Inside each electric cylinder of a positioning platform, this part joins ball nut to rod, guides both in the barrel and keeps them from turning. It carries 8.1 kN and 7.2 N m.

Datum: the face against the nut's flange, measured toward the rod.
- Nut: body 36 mm, reaching 30 mm in; six M6 screws on a 47 mm circle, at 0, ±45, 180 and 180 ±45°; grease groove at 17 mm.
- Rod: M35 x 1.5, 14 mm long, shoulder 40 mm.
- Barrel: bore 63 mm, two opposite keyways 8.3 mm wide, 34.5 mm from the axis at their floor. Acetal keys 8 x 16 x 7 mm run in them.
- Two PTFE bands, 5.6 x 2.5 mm.
- Magnet ring 55 x 61 x 4 mm, toward the rod.
- Rubber stop ring, bore 43 mm, on the rod's end.
- Flush M6 grease nipple, square to the keys, reached through the barrel's wall.

We make 240 a year.

It is turned from 6061-T6. Outside, nut seat and rod thread come from one chucking, so nut and rod share an axis.

The body is 61.5 mm across and 45 mm long, so only the PTFE bands and the keys touch the barrel. The bands' grooves, 5.8 mm wide, start at 2 and 26.5 mm; that spread steadies the rod. The magnet sits on a 54.9 mm step in front of them. Last comes a boss, 44 x 6 mm, which holds the stop ring by 1 mm of stretch.

Two pockets take the keys. Their floors lie 27.2 mm from the axis, 9.2 mm outside the nut. At about 33 mm radius, 7.2 N m puts 7,200 / 33 / 2 = 109 N on each key.

The nipple's M6 hole opens on the nut at 17 mm, straight onto its grease groove. A 12 mm recess sinks the head, so it passes the barrel's wall. The nut bore is 31 mm deep, 1 mm more than the nut.

The part in CadQuery (millimetres):

```python
"""Piston."""

import math
import cadquery as cq

LEAD_IN = 0.5  # chamfer at bores, spigots and shaft ends
SOFT_PRESS = 1  # a bumper in or on its seat: 2 to 3 per cent
PITCH = {3: 0.5, 4: 0.7, 5: 0.8, 6: 1.0, 8: 1.25, 12: 1.75, 20: 2.5}
FRONT_BUMPER = (43, 54, 10)
NUT_D = 36
NUT_PCD = 47
NUT_TURN = 22.5  # in the piston: two of its screws straddle the nipple
PISTON_D, PISTON_L, PISTON_THREAD, PISTON_THREAD_L, BOSS_L = 61.5, 45, 35, 14, 6  # the boss carries the front bumper
BAND, BAND_AT = (57.8, 62.8, 5.6), (2, 26.5)
BAND_GROOVE = 5.8
MAGNET = (55, 61, 4)
KEY_W, KEY_L, KEY_H, KEY_FLOOR, KEY_AT = 8, 16, 7, 27.2, 17
GREASE_AT = 17
NIPPLE_THREAD = 6
NIPPLE_ROOM = 12
NIPPLE_SEAT = 26.5
BOSS_AT = PISTON_L - BOSS_L
MAGNET_AT = BOSS_AT - MAGNET[2] - 1


def corners(profile):
    """The (radius, z) corners of a lathe profile of (diameter, z) or (diameter, z, chamfer)."""
    points, out = [cq.Vector(p[0] / 2, p[1]) for p in profile], []
    for k, (point, given) in enumerate(zip(points, profile)):
        near = (points[k - 1], points[(k + 1) % len(points)])
        out += [point + (n - point).normalized() * given[2] for n in near] if len(given) > 2 else [point]
    return [(p.x, p.y) for p in out]


def tap_drill(d):
    return math.ceil(round((d - PITCH[d]) * 10, 3)) / 10


def drill_depth(d, depth):
    return depth + math.ceil(3 * PITCH[d])


def under(z):
    """Looks down; y is reversed."""
    return cq.Workplane(cq.Plane((0, 0, z), (1, 0, 0), (0, 0, -1)))


NUT_ROOM = PISTON_L - PISTON_THREAD_L
PISTON_PROFILE = [(PISTON_D, 0, LEAD_IN),
                  *[p for z in BAND_AT for p in ((PISTON_D, z), (BAND[0], z), (BAND[0], z + BAND_GROOVE), (PISTON_D, z + BAND_GROOVE))],
                  (PISTON_D, MAGNET_AT), (MAGNET[0] - 0.1, MAGNET_AT), (MAGNET[0] - 0.1, BOSS_AT, LEAD_IN),
                  (FRONT_BUMPER[0] + SOFT_PRESS, BOSS_AT), (FRONT_BUMPER[0] + SOFT_PRESS, PISTON_L, LEAD_IN),
                  (PISTON_THREAD, PISTON_L, LEAD_IN), (PISTON_THREAD, NUT_ROOM), (NUT_D, NUT_ROOM), (NUT_D, 0, LEAD_IN)]
NUT_THREAD_L = 13
PISTON_SCREWS = [(NUT_PCD / 2 * math.cos(math.radians(a - NUT_TURN)), NUT_PCD / 2 * math.sin(math.radians(a - NUT_TURN)))
                 for a in (-45, 0, 45, 135, 180, 225)]  # seen from below

piston = cq.Workplane("XZ").polyline(corners(PISTON_PROFILE)).close().revolve(360, (0, 0, 0), (0, 1, 0))
piston = (
    piston.copyWorkplane(under(0))
    .pushPoints(PISTON_SCREWS)
    .cboreHole(tap_drill(6), 6, NUT_THREAD_L, drill_depth(6, NUT_THREAD_L))
)

for side in (1, -1):
    key = (
        cq.Workplane(cq.Plane((0, side * KEY_FLOOR, KEY_AT), (0, 0, 1), (0, side, 0)))
        .slot2D(KEY_L, KEY_W)
        .extrude(KEY_H)
    )
    piston = piston.cut(key)

# the nipple, open to the nut
piston = (
    piston.copyWorkplane(cq.Workplane("YZ", origin=(PISTON_D / 2, 0, 0)))
    .pushPoints([(0, GREASE_AT)])
    .cboreHole(NIPPLE_THREAD, NIPPLE_ROOM, PISTON_D / 2 - NIPPLE_SEAT, PISTON_D / 2)
)

result = piston
```
